In the gripper of a sprue picker, an air cylinder of 16 mm bore is closed at its front by this bush, which also guides and seals a 7.95 mm stainless rod that moves 7.9 mm at every shot. Measured from the cylinder's end face, the bore is widened to 17 mm for a depth of 26 mm, with a recess 18 mm wide and 2 mm deep at the mouth, from whose floor a cone at 30° to the axis leads an O-ring into the 17 mm bore, and an air port begins 17.5 mm in; the part bolted on in front has a matching 18 mm recess, 2 mm deep, and an 8.5 mm hole for the rod. Pressure is up to 6 bar, the piston can strike the bush with 121 N, and output is 300 a year.

Guiding, sealing and closing can share one turned piece. Free-cutting brass C360 runs well against the stainless rod and needs no extra liner.

- The 8 mm guide bore is 16 mm long, two rod diameters, so the rod stays straight.
- The body reaches 16 mm into the cylinder and stops 1.5 mm short of the air port.
- A 17.95 mm flange, 4 mm thick, fills both recesses. The bolted part traps it, so the bush needs no screws or thread, and the piston's 121 N cannot move it.
- A groove 2 mm wide and 14.5 mm in diameter takes a 1.5 mm O-ring. The gap to the 17 mm bore is 1.25 mm, a squeeze of 17%.
- The rod's O-ring lies in a 10.4 mm recess in the front face, 2 mm deep. The part in front closes it, so the seal is changed without a hooked tool.

Bore, seat and groove are cut in one chucking to keep them concentric.

The part in CadQuery (millimetres):

```python
"""Gland bush. Closes the bore and guides the piston rod."""

import cadquery as cq

GLAND_SEAT = 17
GLAND_FLANGE = 18
GLAND_BUSH_L = 14
GLAND_LIP = 2
PISTON_ROD = 8


def turned(profile):
    """A body of revolution about z through (diameter, z)."""
    return (
        cq.Workplane("XZ")
        .polyline([(d / 2, z) for d, z in profile])
        .close()
        .revolve(360, (0, 0), (0, 1))
    )


d, flange_d, end = GLAND_SEAT - 0.05, GLAND_FLANGE - 0.05, -GLAND_BUSH_L - GLAND_LIP
result = turned([
    (PISTON_ROD, end), (d - 1, end), (d, end + 0.5),
    (d, -11), (14.5, -11), (14.5, -9), (d, -9),
    (d, -GLAND_LIP), (flange_d, -GLAND_LIP), (flange_d, GLAND_LIP - 0.3),
    (flange_d - 0.6, GLAND_LIP), (10.4, GLAND_LIP), (10.4, 0), (PISTON_ROD, 0),
])
```
